A front wheel's leg turns in an upright guide tube, 220 mm across, that stands ahead of the frame's front post. Two level plates, 12 mm thick, tie guide and post together. Your part stands upright between those plates and carries the shear.

Take the guide's axis as datum, with x rearward. The post's flat front face is at x = 650. The plates' facing sides are 326 mm apart. On each side of the machine one of these parts stands with its middle plane 85 mm inboard of the axis, and another 115 mm outboard. All should be interchangeable. Leave the guide itself untouched, as it's bored for bushes.

When the wheel hits a rut, the worse-placed one takes 170 kN of vertical shear. Mud and water get everywhere. 1,200 a year.

This is a shear panel between two flanges, so a flat S355 plate does it. It is laser cut, 10 mm thick, 326 mm high and 570 mm long, from x = 80 to the post. At x = 80 the inboard one clears the guide by 3 mm, and the outboard one by 26. One shape therefore serves all four places. Its welds must stop 10 mm short of the front end, as a 6 mm fillet run right up to it would touch the guide at the inboard one.

The plate is solid. A window of 220 x 130 mm would take 2 kg out of the middle, but it would be too weak. Above and below it 98 mm of plate would remain, so the shear would be 170,000 / (2 x 98 x 10) = 87 MPa. Each strip would also bend, with 85 kN x 110 mm = 9.4 kN m. With 100 mm of the level plate working as its flange, that makes about 305 MPa.

The strips and their flanges would also carry the moment of the shear about the window. At its middle, where the strips' own bending is nil, that is 170 kN x 370 mm = 63 kN m. Over the 289 mm between the two strips' centroids it puts 218 kN along each, or 100 MPa more. The front corners would then see 405 MPa, over the yield of 355. The solid plate has 170,000 / (326 x 10) = 52 MPa of shear, and at the post 170 kN x 650 mm = 110.5 kN m bends it and the same flanges with about 200 MPa.

A rubber mount stands above, between the two panels of each side. Its M16 bolt goes up on a long socket through the 60 mm hole in the lower level plate, so it needs no window either.

CAD program (build123d, mm):

```python
"""Outrigger web. x runs rearward from the guide's axis, y = 0 is the web's own middle plane, and z is the height above the ground."""

from math import radians, sin, tan
from build123d import *

X, Y, Z = Vector(1, 0, 0), Vector(0, 1, 0), Vector(0, 0, 1)
POST_X = 750
ARCH = (200, 250, 14)
POST_FRONT = POST_X - ARCH[0] / 2
CHEEK = 12
OUTRIGGER_LOW = 1290
CRADLE_LOW = 1640


def point(axis, at, u, v):
    """A point by its place along an axis and its two other coordinates, in the order x, y, z."""
    return Vector(*{"X": (at, u, v), "Y": (u, at, v), "Z": (u, v, at)}[axis])


def outline(corners):
    """A closed outline; a corner's third number is its radius."""
    edges, ends = [], []
    for before, corner, after in zip([corners[-1], *corners], corners, [*corners[1:], corners[0]]):
        at = Vector(*corner[:2])
        back, on = (Vector(*before[:2]) - at).normalized(), (Vector(*after[:2]) - at).normalized()
        radius, half = (*corner, 0)[2], radians(back.get_angle(on)) / 2
        ends.append((at + back * radius / tan(half), at + on * radius / tan(half)))
        if radius:
            edges.append(Edge.make_three_point_arc(ends[-1][0], at + (back + on).normalized() * radius * (1 / sin(half) - 1), ends[-1][1]))
    edges += [Edge.make_line(a[1], b[0]) for a, b in zip(ends, [*ends[1:], ends[0]]) if (a[1] - b[0]).length > 1e-6]
    return Face(Wire(edges))


def oblong(u0, u1, v0, v1, radius=0):
    return [(u0, v0, radius), (u1, v0, radius), (u1, v1, radius), (u0, v1, radius)]


def slab(axis, start, end, *outlines, mode=Mode.ADD):
    """Sketches outlines across an axis and extrudes them from start to end."""
    plane = Plane(point(axis, start, 0, 0), point(axis, 0, 1, 0), {"X": X, "Y": -Y, "Z": Z}[axis])
    with BuildSketch(plane) as sketch:
        add([outline(corners) for corners in outlines])
    extrude(sketch.sketch, abs(end - start), dir=point(axis, end - start, 0, 0).normalized(), mode=mode)


def window(axis, start, end, *outlines):
    slab(axis, start, end, *outlines, mode=Mode.SUBTRACT)


def rounds(axis, start, end, diameter, centres=((0, 0),), mode=Mode.ADD):
    """Sketches circles across an axis and extrudes them from start to end."""
    plane = Plane(point(axis, start, 0, 0), point(axis, 0, 1, 0), {"X": X, "Y": -Y, "Z": Z}[axis])
    with BuildSketch(plane) as sketch:
        with Locations(*centres):
            Circle(diameter / 2)
    extrude(sketch.sketch, abs(end - start), dir=point(axis, end - start, 0, 0).normalized(), mode=mode)


def holes(axis, start, end, diameter, centres=((0, 0),)):
    rounds(axis, start, end, diameter, centres, Mode.SUBTRACT)


thick = 10
corners = oblong(80, POST_FRONT, OUTRIGGER_LOW + CHEEK, CRADLE_LOW - CHEEK)
bores = ()
windows = ()

with BuildPart() as part:
    slab("Y", -thick / 2, thick / 2, corners)
    for diameter, centres in bores:
        holes("Y", -thick, thick, diameter, centres)
    if windows:
        window("Y", -thick, thick, *windows)

result = part.part
```
